- Adjustable foot under the front part of an extruder barrel. It carries the barrel at the right height and lets it slide as it heats.
- Datum: top of the support's steel head, on the axis of its M20 × 2.5 thread; z up, x toward the die.
- The head is 25 mm thick, with a tube of 50 mm bore below it.
- The barrel is a steel cylinder, Ø96, lying along x, with its underside at z 29. It reaches 300 °C and moves 2.3 mm toward the die.
- Heater shells surround it from z 15 upward. They leave a gap 30 mm long and 20 wide, from x −18 to 12 when cold, which moves with the barrel.
- Barrel, heaters and die weigh about 80 kg; allow for all of it, 800 N.
- The height is set before the heaters go on, and must then stay locked.
- 40 a year, never greased.

The hot steel barrel rubs on this foot at every heat-up, without grease. Bronze CuSn12 slides on steel without seizing, so the whole jack is turned from it and needs no separate pad.

The M20 thread sets the height, 2.5 mm a turn. It runs from z −30 to 13: through the 25 mm head, with room above for a thin lock nut 10 mm high. It ends 2 mm below the heaters.

From there a nose of Ø16.4 goes up between the shells, with 1.8 mm free at each side. Cold, it has 3.8 mm free toward the die and 9.8 behind; after the barrel's 2.3 mm of travel these are 6.1 and 7.5. A nose as thick as the thread would fill the 20 mm gap.

The top is flat, Ø12.8 inside its chamfer. The barrel lies on it along a line: 800 / 12.8 = 62 N per millimetre. Two flats, 14 mm apart, take the spanner while the heaters are off.

The part in CadQuery (millimetres):

```python
"""Support jack."""

import cadquery as cq

HIGH_Z = 775
PAD_T = 10
MOTOR_H = 132
AXIS_Z = HIGH_Z + PAD_T + MOTOR_H
BODY_D = 96
COVER_LOW = -75
RAIL_T = 2
RAIL_Z = AXIS_Z + COVER_LOW - RAIL_T
JACK_TOP, JACK_NOSE = AXIS_Z - BODY_D / 2 - RAIL_Z, 16


def make_support_jack():  # it stands between two heaters, and the barrel slides on it as it grows
    return (
        cq.Workplane("XY", origin=(0, 0, -30))
        .circle(20 / 2)
        .extrude(JACK_TOP - JACK_NOSE + 30)
        .faces("<Z")
        .chamfer(1.8)
        .faces(">Z")
        .workplane()
        .circle(16.4 / 2)
        .extrude(JACK_NOSE)
        .faces(">Z")
        .chamfer(1.8)
        .faces(">Z")
        .workplane()
        .rarray(17, 1, 2, 1)
        .rect(3, 20)
        .cutBlind(-12)
    )


result = make_support_jack()
```
